This part hangs a 5.7 kg pole-mounted fuse cutout from a cross-arm bracket. The bracket's face is level and takes one M12 bolt. The insulator must then stand 27° off plumb, with its top leaning away from the pole.

Datum is the outer face of the middle clamp's saddle, at clamp height. The saddle is 3.04 mm plate and has a slot 20.6 × 6.75 mm centred there for your part. M8 nuts with 16 mm washers sit 36 mm to each side and need a spanner. A lineman's pull and the weight together put up to 53 N·m about the bracket bolt. It stays outdoors, unpainted. 20,000 a year.

Bending at the bolt decides the section. I take plate 6.35 mm thick and 36 mm wide, which leaves 10 mm on each side to the clamp's washers. The full section has a modulus of 242 mm³ and sees 219 MPa. Through the 13.5 mm hole only 151 mm³ is left, or 351 MPa if the bracket gives no support beside the bolt. S235 would yield there. S355 just holds, so the bracket should bear on the arm ahead of the bolt.

The arm runs straight out to a knee at 20 mm and bends down 27° there, with an inside radius of 30 mm, nearly five thicknesses. The hole is 60 mm beyond the knee and 18 mm from the end, well clear of the bend.

A 20 mm wide tenon fills the saddle's slot and locates the arm for welding; its shoulders rest on the saddle's face. The blank is stamped and bent, and arm and saddle are galvanised together after welding.

CAD program (FreeCAD, mm):

```python
"""Mounting arm.

The origin is on the insulator's axis at clamp height, so the saddle's outer
face lies at x = 45. x points out toward the bracket, z up along the insulator.
"""

import math

import FreeCAD as App
import Part
from FreeCAD import Vector

PLATE = 3.04
SADDLE_X = 45
ARM_T, ARM_W, ARM_KNEE, ARM_L, ARM_ANGLE, ARM_R = 6.35, 36, 65, 78, 27, 30
ARM_HOLE = 13.5  # ISO 273 hole for the cross-arm bracket's M12 bolt
TENON_W = 20


def polar(length, angle):
    a = math.radians(angle)
    return Vector(length * math.cos(a), 0, length * math.sin(a))


knee = Vector(ARM_KNEE, 0, -ARM_T / 2)
normal = polar(1, 90 - ARM_ANGLE)
ARM_HOLE_AT = knee + polar(ARM_L - ARM_W / 2, -ARM_ANGLE)

# Side view of the bent strip, with both bend arcs about one centre
centre = knee - Vector(ARM_R * math.tan(math.radians(ARM_ANGLE / 2)), 0, ARM_R)
inner = [centre + polar(ARM_R, 90 - a) for a in (0, ARM_ANGLE / 2, ARM_ANGLE)]
outer = [centre + polar(ARM_R + ARM_T, 90 - a) for a in (0, ARM_ANGLE / 2, ARM_ANGLE)]
start = Vector(SADDLE_X, 0, -ARM_T / 2)
start_top = Vector(SADDLE_X, 0, ARM_T / 2)
end = knee + polar(ARM_L, -ARM_ANGLE)
end_top = end + normal * ARM_T

section = Part.Wire([
    Part.makeLine(start, inner[0]),
    Part.Arc(*inner).toShape(),
    Part.makeLine(inner[2], end),
    Part.makeLine(end, end_top),
    Part.makeLine(end_top, outer[2]),
    Part.Arc(outer[2], outer[1], outer[0]).toShape(),
    Part.makeLine(outer[0], start_top),
    Part.makeLine(start_top, start),
])
section.translate(Vector(0, -ARM_W / 2, 0))
arm = Part.Face(section).extrude(Vector(0, ARM_W, 0))

# Round the corners of the free end
corners = [e for e in arm.Edges
           if abs(e.Length - ARM_T) < 0.01 and e.CenterOfMass.x > ARM_KNEE]
arm = arm.makeFillet(12, corners)

tenon = Part.makeBox(PLATE, TENON_W, ARM_T,
                     Vector(SADDLE_X - PLATE, -TENON_W / 2, -ARM_T / 2))
arm = arm.fuse(tenon).removeSplitter()

hole = Part.makeCylinder(ARM_HOLE / 2, 3 * ARM_T, ARM_HOLE_AT - normal * ARM_T, normal)
arm = arm.cut(hole)

result = arm
Part.show(result)
```
